Design the axle for a sprung track roller on a 450 kg crawler robot. It hangs from a swing arm on the inboard side only. Measure from the roller's middle.

Two ball bearings of 20 bore and the spacer between their inner rings fill the length from 19 inboard to 19 outboard. A loose sleeve of 20.5 bore follows, out to 64.65, where a washer closes the stack.

Inboard, the track's frame plate lies from 64.65 to 71. The axle passes it in a curved slot 37 wide, and the slot's ends must stop the arm's travel by touching the axle. The swing arm's plate is 12.7 thick, its near face at 77.3, with a 20 mm hole. On its far side an M10 cap screw, its head 16 across, holds the axle through a plain steel washer 30 x 10.5 x 2.5.

On a door sill one roller can carry its whole side of the loaded robot: 2.45 kN. Mud and water are normal. We build 240 a year.

This is a cantilever, so the diameters follow the bending moment. The axle is turned from C45 bar in one piece.

Under the bearings it is 20 mm, and 26 behind them. At the foot of the cone, 49.65 from the load, the moment is 122 N m and the stress 122,000 / 1,725 = 71 MPa. From there it widens to 36, which fills the 37 slot with 1 mm of play and makes the stop.

That 36 mm collar also seats on the swing arm. An M10 screw at about 35 kN would keep the whole face shut up to 203 N m; the load makes 2,450 × 0.0773 = 189. The 2.5 mm washer can't pass that force on: it bridges the arm's hole with a lever of 2 mm from the screw's head, and its ring, 9.75 wide, dishes at a yield of 400 MPa under 2π × 400 × 2.5² / 4 × 9.75 / 2 = 19,100 N, so the face opens at 203 × 19.1 / 35 = 111 N m. So I ask the swing arm's designer for a washer 6 mm thick in its place, of tempered C45, which bears 110 kN by the same sum, and for a screw M10 x 25, which reaches 25 − 6 − 1 = 18 mm into the axle. The axle's thread is cut for that depth. Washer and screw head then stand 6 + 10 = 16 mm inboard of the arm, 3.5 more than with the thin washer. No axle may go on a robot before both are there.

The spigot in the arm is 19.98 across and ends 1 mm inside the plate, so the thicker washer clamps the arm and not the axle. The outer end stops 0.3 short of the sleeve for the same reason: its M10 screw squeezes the bearings' inner rings.

The part in build123d (millimetres):

```python
"""Arm axle. Its spigot sits in the swing arm, and a broad shoulder is drawn against the arm. z = 0 in the roller's middle; inboard is -z."""

import math
from build123d import *

CUT = Mode.SUBTRACT


def sin(degrees):
    return math.sin(math.radians(degrees))


def tan(degrees):
    return math.tan(math.radians(degrees))


def rim(points):
    """The closed wire through points (u, v) or (u, v, corner radius)."""
    edges, ends = [], []
    for before, p, after in zip([points[-1], *points], points, [*points[1:], points[0]]):
        here = Vector(p[0], p[1])
        a, b = (Vector(before[0], before[1]) - here).normalized(), (Vector(after[0], after[1]) - here).normalized()
        radius, half = p[2] if len(p) > 2 else 0, a.get_angle(b) / 2
        back = radius / tan(half)
        ends.append((here + a * back, here + (a + b).normalized() * (radius / sin(half) - radius) if radius else None, here + b * back))
    for (start, mid, end), (following, _, _) in zip(ends, [*ends[1:], ends[0]]):
        if mid is not None:
            edges.append(Edge.make_three_point_arc(start, mid, end))
        if (following - end).length > 1e-6:
            edges.append(Edge.make_line(end, following))
    return Wire(edges)


def outline(points, plane=Plane.XY):
    """The sketch inside rim(points), on a plane and facing the same way."""
    face = Face(rim(points))
    return plane * (face if face.normal_at().Z > 0 else Face(rim(points[::-1])))


def half_section(points):
    """The sketch that a turned piece is revolved from: corners (diameter, z) or (diameter, z, chamfer)."""
    corners = []
    for before, p, after in zip([points[-1], *points], points, [*points[1:], points[0]]):
        here = Vector(p[0] / 2, p[1])
        ways = [(Vector(q[0] / 2, q[1]) - here).normalized() * p[2] for q in (before, after)] if len(p) > 2 else [Vector()]
        corners += [((here + way).X, (here + way).Y) for way in ways]
    return outline(corners, Plane.XZ)


PITCH = {2.5: 0.45, 3: 0.5, 4: 0.7, 5: 0.8, 6: 1, 8: 1.25, 10: 1.5, 12: 1.75}
CORE = {2.5: 2.05, 3: 2.5, 4: 3.3, 5: 4.2, 6: 5, 8: 6.8, 10: 8.5, 12: 10.2}  # tap drills
LEAD_IN = 0.5
TIGHT = 0.02
ORIGIN = [(0, 0)]


def holes(at, points, *wall):
    """Cuts a hole at each point of a place, into its -z; wall lists (diameter, depth) from the mouth down."""
    tool = Solid.revolve(half_section([(0, -wall[0][1]), *[(d, -depth) for d, depth in wall], (0, -wall[-1][1])]), 360, Axis.Z)
    add([at * Pos(*p) * tool for at in (at if isinstance(at, list) else [at]) for p in points], mode=CUT)


def tapped(at, points, m, screw_depth, lead=0):
    """Blind thread for a screw that reaches so deep: the tap runs two pitches further, and the drill two more."""
    depth = round(screw_depth + 2 * PITCH[m], 1)
    holes(at, points, (m, -lead), (m, depth), (CORE[m], depth), (CORE[m], depth + 2 * PITCH[m]))


def above(z):
    return Pos(0, 0, z)


def below(z):
    """A level place that is drilled from underneath; x stays, y is mirrored."""
    return Location((0, 0, z), (180, 0, 0))


TRACK_X = 325
PLATE_GAP = 129.3
WHEEL_HUB = 38
AXLE_D, COLLAR_D, ARM_COLLAR, SLEEVE_PROUD = 20, 26, 36, 0.3  # the sleeve stands proud of its axle, so that the end screw clamps the inner rings
ARM_X = 235
ARM_T = 12.7
AXLE_SHORT = 1  # an arm axle ends this far inside its swing arm, so that the washer clamps the thinnest plate too


def axle(start, inner_end):
    """z = 0 in the track's middle; the bearings and their spacer stand between its collar and a sleeve."""
    end = PLATE_GAP / 2 - SLEEVE_PROUD
    with BuildPart() as bar:
        revolve(half_section([(0, start), *inner_end, (COLLAR_D, -WHEEL_HUB / 2), (AXLE_D, -WHEEL_HUB / 2), (AXLE_D, WHEEL_HUB / 2), (AXLE_D - 0.1, WHEEL_HUB / 2 + 1), (AXLE_D - 0.1, end, LEAD_IN), (0, end)]), Axis.Z)
        tapped([above(end), below(start)], ORIGIN, 10, 18)
    return bar.part


start, shoulder, step = ARM_X + AXLE_SHORT - TRACK_X, ARM_X + ARM_T - TRACK_X, 5 - PLATE_GAP / 2

result = axle(start, [(AXLE_D - TIGHT, start, LEAD_IN), (AXLE_D - TIGHT, shoulder), (ARM_COLLAR, shoulder, LEAD_IN), (ARM_COLLAR, step), (COLLAR_D, step + 10)])
```
